Holds a 60 g filming camera on a drone's tilt hinge. 300 a year.

From the hinge axis (x rearward, y along the axis, z up):
- Camera body: x −8.2 to 8.6, y ±44.5, z 15.5 to 71.5. It goes in and out sideways, without tools.
- Its front has a 33 mm filter centred at y −26, z 54.5, and a screen at y 4 to 41, z 28.5 to 68.5. Keep both clear.
- Its back has a bump at y below −12, z 33 to 66; a socket at y 24 to 31, z 20 to 24; and a vent slot at y 24 to 27, z 49 to 61, in a 1 mm wall.
- Hinge: two slots 4.5 mm wide, centred at y ±4.3, with floors 9.1 mm below the axis; an M5 stud clamps all.
- Foam strips, 12 x 33 x 1.5 mm, are available against rattle; squeeze them to 1 mm.
- Knocks of 9 g: about 5 N from the camera, any way.

The camera enters sideways, so the cradle is a sleeve, 38 mm wide with 2 mm walls. Windows and a snap catch in one piece suit sintered PA12, with no tool to pay for.

The camera slides in from the filter's end over a chamfered mouth. Its bump stops against the edge of a back strip at y −12. A tongue on that strip then snaps a 0.8 mm barb into the vent, with 0.3 mm of play. Lifting the barb strains the tongue by about 1.5 x 2 x 0.8 / 18.7² = 0.7%, which nylon bears often. Its end stands clear of the camera for a fingertip.

The sleeve has 0.4 mm of room behind and above. Foam strips in shallow pockets there press the camera on the front wall and the floor.

Two fingers, 4.2 mm thick and 8.5 mm in radius, fit the hinge slots. Two rails stiffen the back strip, and 1 mm hollows inside the front wall and floor save weight.

The model, in build123d:

```python
"""Cradle. About the hinge. The liners press the camera on the front wall and the floor; stop and catch hold it sideways."""

from math import acos, sin, tan
from build123d import *

M5_HOLE = 5.3
SLIP = 0.3  # play of a print or moulding on what it fits
FINGER_Y = 4.3
FINGER_T = 4.2
FINGER_R = 8.5
CAM_FRONT = -8.2
CAM_BACK = 8.6
BUMP_Y = -12
CAM_LOW = 15.5
CAM_HIGH = 71.5
LENS_Y = -26
LENS_Z = 54.5
FILTER_D = 33
VENT_Y, VENT_Z = (24, 27), (49, 61)  # in the camera's back
CRADLE_W, CRADLE_WALL, CRADLE_GAP = 38, 2, 0.4  # the gap lies behind and above the camera
STRIP_Y, RAIL = (BUMP_Y, 8), (1.5, 2.5)  # the back strip, whose edge stops the camera, and its two rails
HOLLOW = 1  # of the pockets inside the cradle's walls
TONGUE_W, TONGUE_T, TONGUE_END, BARB = 9, 1.3, 30, 0.8  # the tapered catch snaps into the vent; a finger lifts its end
LINER_W, LINER_H, LINER_Z, LINER_T, LINER_SEAT = 12, 33, 45, 1.5, 1  # foam, squeezed by a third behind and above the camera
SIDES = (-1, 1)
LINER_SEATS = [  # each faces the camera
    Plane((CAM_BACK + LINER_SEAT, sum(STRIP_Y) / 2, LINER_Z), (0, 1, 0), (-1, 0, 0)).location,
    Plane((0, 0, CAM_HIGH + LINER_SEAT), (1, 0, 0), (0, 0, -1)).location,
]


def rounded(corners):
    """A face from corners (x, y) or (x, y, radius)."""
    points = [Vector(c[0], c[1]) for c in corners]
    turns = []
    for k, c in enumerate(corners):
        p, r = points[k], c[2] if len(c) > 2 else 0
        a, b = (points[k - 1] - p).normalized(), (points[(k + 1) % len(points)] - p).normalized()
        half = acos(a.dot(b)) / 2
        turns.append((p + a * (r / tan(half)), p + (a + b).normalized() * (r / sin(half) - r), p + b * (r / tan(half))) if r else (p,))
    edges = []
    for turn, following in zip(turns, turns[1:] + turns[:1]):
        edges += [Edge.make_three_point_arc(*turn)] if len(turn) > 1 else []
        edges += [Edge.make_line(turn[-1], following[0])] if (turn[-1] - following[0]).length > 1e-6 else []
    face = Face(Wire(edges))
    return face if face.normal_at().Z > 0 else -face


def span(x, y, r=0):
    """A rectangle between two x and two y."""
    return rounded([(x[0], y[0], r), (x[1], y[0], r), (x[1], y[1], r), (x[0], y[1], r)])


def across(y):
    """The side view's plane at y; it extrudes toward -y."""
    return Plane.XZ.offset(-y)


room = span((CAM_FRONT, CAM_BACK + CRADLE_GAP), (CAM_LOW, CAM_HIGH + CRADLE_GAP))
front, back, low, high = CAM_FRONT - CRADLE_WALL, CAM_BACK + CRADLE_GAP + CRADLE_WALL, CAM_LOW - CRADLE_WALL, CAM_HIGH + CRADLE_GAP + CRADLE_WALL
inner, catch = CAM_BACK + CRADLE_GAP, VENT_Y[1] - SLIP
with BuildPart() as cradle:
    with BuildSketch(Plane.XZ):
        add(rounded([(front, low, 1), (back, low, 1), (back, high, 3), (front, high, 3)]))
    extrude(amount=CRADLE_W / 2, both=True)
    fillet(cradle.edges().filter_by(lambda e: abs((e @ 0.5).Y) > 1), 0.7)
    extrude(Plane.XZ * room, amount=CRADLE_W / 2, both=True, mode=Mode.SUBTRACT)
    extrude(across(0.5 - CRADLE_W / 2) * room, amount=0.5, taper=-45, mode=Mode.SUBTRACT)  # lead-in
    with BuildSketch(Plane.YZ):  # clear of screen and filter
        add(span((3.5, 30), (28, 69), 2.5))
        with Locations((LENS_Y, LENS_Z)):
            Circle(FILTER_D / 2 + 0.5)
    extrude(amount=front, mode=Mode.SUBTRACT)
    with BuildSketch(Plane.YZ.offset(CAM_FRONT)):  # hollows inside the front wall
        add(span((-16.5, 16.5), (17.5, 26), 1.5))
        add(span((-16.5, 1.5), (20, 35.5), 1.5))
        add(span((-7, 1.5), (20, 69), 1.5))
    extrude(amount=-HOLLOW, mode=Mode.SUBTRACT)
    with BuildSketch(Plane.XY.offset(CAM_LOW)):  # and in the floor, beside the fingers
        for s in SIDES:
            add(span((CAM_FRONT + 1.5, CAM_BACK - 1.5), (s * 8.5, s * 16.5), 1.5))
    extrude(amount=-HOLLOW, mode=Mode.SUBTRACT)
    with BuildSketch(Plane.YZ):  # clear of the lens housing and the supply socket
        add(span((-30, STRIP_Y[0]), (19, 69), 2.5))
        add(span((STRIP_Y[1], 30), (19, 69), 2.5))
        for window in ((19, 26.5), (63.5, 69)):
            add(span((STRIP_Y[0] + 4, STRIP_Y[1] - 4), window, 2.5))
    extrude(amount=back, mode=Mode.SUBTRACT)
    with BuildSketch(Plane.XZ):
        Polygon((back, low + 1), (back + RAIL[1], low + 6), (back + RAIL[1], high - 8), (back, high - 3), align=None)
    rail = extrude(amount=RAIL[0] / 2, both=True, mode=Mode.PRIVATE)
    with Locations((0, STRIP_Y[0] + RAIL[0] / 2), (0, STRIP_Y[1] - RAIL[0] / 2)):
        add(rail)
    for seat in LINER_SEATS:
        with BuildSketch(Plane(seat)):
            RectangleRounded(LINER_W + 2 * SLIP, LINER_H + 2 * SLIP, 1)
        extrude(amount=LINER_T, mode=Mode.SUBTRACT)
    with BuildSketch(Plane.XY.offset(sum(VENT_Z) / 2)):  # tongue, with a ramp toward the camera's way in and a square catch behind it
        Polygon(
            (inner, STRIP_Y[1]), (back, STRIP_Y[1]), (inner + TONGUE_T, catch), (inner + 2 * TONGUE_T, TONGUE_END), (inner + TONGUE_T, TONGUE_END),
            (inner, catch + 0.5), (inner, catch), (CAM_BACK - BARB, catch), (CAM_BACK - BARB, catch - 0.6), (inner, catch - 2.8), align=None,
        )
    extrude(amount=TONGUE_W / 2, both=True)
    for s in SIDES:
        with BuildSketch(across(s * FINGER_Y)):
            Circle(FINGER_R)
            Polygon((-FINGER_R, 0), (FINGER_R, 0), (back - 1, low), (front + 1, low), align=None)
            Circle(M5_HOLE / 2, mode=Mode.SUBTRACT)
        extrude(amount=FINGER_T / 2, both=True)

result = cradle.part
```
